At the end of an air-cooled welding torch this piece carries 200 A and shielding gas from the neck to a replaceable contact tip. Taking the neck's end face as zero: the neck is a 13 mm copper tube with an M10 × 1 thread 14 mm deep. An insulating ring, 14.1 mm inside, lies 0.1 mm behind the face and must be kept from sliding forward. A dead sleeve, 19.9 mm inside, surrounds the holder up to 12.5 mm ahead. A 3.8 mm wire liner passes through and ends at 34.5 mm. The tip has an M6 thread, reaches 8 mm behind its 8 mm shoulder, and must meet the liner's end. It works next to the arc; 400 yearly, spares apart.

Current should cross flat faces, not threads. The 17 mm collar bears on the neck's end over 54 mm², at 3.7 A/mm². It also overlaps the insulating ring and keeps it in place, while staying 1.45 mm clear of the dead sleeve.

Were the holder round all over, no spanner could press the collar on the neck, or hold the holder while a tip is unscrewed, and a loose collar would overheat. So it has two flats 14 mm across, milled from 13 mm ahead, just past the dead sleeve, until they run out on the cone at 21.5 mm. They are turned 45° from the gas openings, and so miss them.

The front face stands at 34.5 + 8 = 42.5 mm, so the tip's rear end meets the liner. Its inner edge is broken by only 0.1 mm, because the tip's narrow shoulder needs all the contact it can get.

Gas flows round the liner in a 6 mm bore and leaves by four 2 mm openings, 15.5 mm ahead and so past the sleeve. Together they have 12.6 mm², less than the 17 mm² round the liner, so the openings meter the flow evenly. Beyond them the bore narrows to 4 mm and guides the liner.

Brass C360 turns and threads cleanly and conducts well enough at these sections.

The model, in FreeCAD:

```python
"""Tip holder. The neck's end face lies at z = 1.5, and z points to the tip."""

import FreeCAD as App
import Part
from FreeCAD import Vector

X, Y, Z = Vector(1, 0, 0), Vector(0, 1, 0), Vector(0, 0, 1)
CONDUCTOR_OUT = 1.5
TIP_EDGE = 0.1  # the contact tip's shoulder carries its current and heat into the holder, so the edges of this seat are only just broken
TIP_HOLDER = [(3, -10), (5, -10), (5, -0.5), (4.3, -0.5), (4.3, CONDUCTOR_OUT), (8.5, CONDUCTOR_OUT), (8.5, 20), (6.5, 24), (5.5, 44), (3 + TIP_EDGE, 44), (3, 44 - TIP_EDGE),
              (3, 33), (2.5, 33), (2.5, 30), (2, 30), (2, 20.6), (3, 20)]
GAS_HOLE_D, GAS_HOLE_Z = 2, 17
FLATS, FLATS_Z = 14, 14.5  # for a spanner: width across, and where they start, 0.5 ahead of the dead sleeve


def broken(profile, edge=0.4):
    """A turned outline of (radius, z) with its square outside corners chamfered."""
    points = [Vector(r, z, 0) for r, z in profile]
    sense = sum(a.cross(b).z for a, b in zip(points, points[1:] + points[:1]))
    out = []
    for a, b, c in zip(points[-1:] + points, points, points[1:] + points[:1]):
        u, v = b - a, c - b
        size = min(edge, round(0.3 * min(u.Length, v.Length), 1))
        if size >= 0.2 and b.x > 2.9 and abs(u.dot(v)) < 1e-6 and u.cross(v).z * sense > 0:
            out += [b - u * (size / u.Length), b + v * (size / v.Length)]
        else:
            out.append(b)
    return [(round(p.x, 3), round(p.y, 3)) for p in out]


def turned(profile):
    """Revolves an outline of (radius, z) about z."""
    points = [Vector(r, 0, z) for r, z in profile]
    face = Part.Face(Part.makePolygon(points + points[:1]))
    return face.revolve(Vector(0, 0, 0), Z, 360)


holder = turned(broken(TIP_HOLDER))
for way in (X, Y):
    holder = holder.cut(Part.makeCylinder(GAS_HOLE_D / 2, 18, Vector(0, 0, GAS_HOLE_Z) - way * 9, way))
for turn in (45, 225):  # between the gas holes; the flats run out on the cone
    flat = Part.makeBox(5, 20, 10, Vector(FLATS / 2, -10, FLATS_Z))
    flat.rotate(Vector(0, 0, 0), Z, turn)
    holder = holder.cut(flat)

result = holder
Part.show(result)
```
